A depth camera has to ride above the wrist of a small robot arm, looking along the tool, and this part carries it. Heights are from the tool's roll axis. The wrist ends in an upright 2 mm web with two 3.3 mm holes, 18 mm apart and 17.5 mm up; its top edge is at 21.5 mm. Behind the web a servo fills the space up to 11.5 mm. The camera is 75 mm wide, 22 high and 22 deep, weighs 50 g, and is centred 39.5 mm up. Its flat back has two M3 threads, 45 mm apart and 4.25 deep, and takes a USB plug 6.5 mm wide, centred 31 mm to one side. Weight and full-speed swinging load the part with less than 3 N. Output is 2,000 a year.

Camera back and web are parallel and can share one plane, so a flat plate behind both is enough. It needs no bend: I laser-cut it from 2 mm 5052 sheet, deburr it and anodise it.

The foot is 27 mm wide and takes the web's two screws. Its lower edge is 13 mm up, 1.5 mm clear of the servo. Above the web the plate widens to 53 mm for the camera's threads, 45 mm apart. It stops there on purpose: the USB plug's near side is 27.75 mm from the middle, so 1.25 mm stays free.

An M3 x 5 screw passes the 2 mm sheet and enters the camera by 3 mm, so it can't bottom in the 4.25 mm thread. All four holes are 3.3 mm. A slot of 24 x 8 mm between the camera's screws saves 1 g. At under 3 N, strength hardly matters here.

CAD program (CadQuery, mm):

```python
"""Camera plate."""

import cadquery as cq

SHEET = 2
CLEAR = {2: 2.2, 2.5: 2.7, 3: 3.3, 4: 4.3}
CAMERA_FIXING = [(x, 17.5) for x in (-9, 9)]
CAMERA_Y = 39.5
CAMERA_SCREWS = 45  # two M3


def both_sides(points):
    return [(s * x, y) for x, y in points for s in (-1, 1)]


def symmetric(half):
    """The whole outline from its right half."""
    return [*half, *[(-x, y) for x, y in reversed(half)]]


plate = (
    cq.Workplane("XY")
    .polyline(symmetric([(13.5, 13), (13.5, 28), (26.5, 33), (26.5, 46)]))
    .close()
    .extrude(SHEET)
    .edges("|Z")
    .fillet(2.5)
    .faces(">Z")
    .workplane(origin=(0, 0, 0))
    .pushPoints([(0, CAMERA_Y - 2)])
    .slot2D(24, 8)
    .cutThruAll()
    .pushPoints([*CAMERA_FIXING, *both_sides([(CAMERA_SCREWS / 2, CAMERA_Y)])])
    .hole(CLEAR[3])
)

result = plate
```
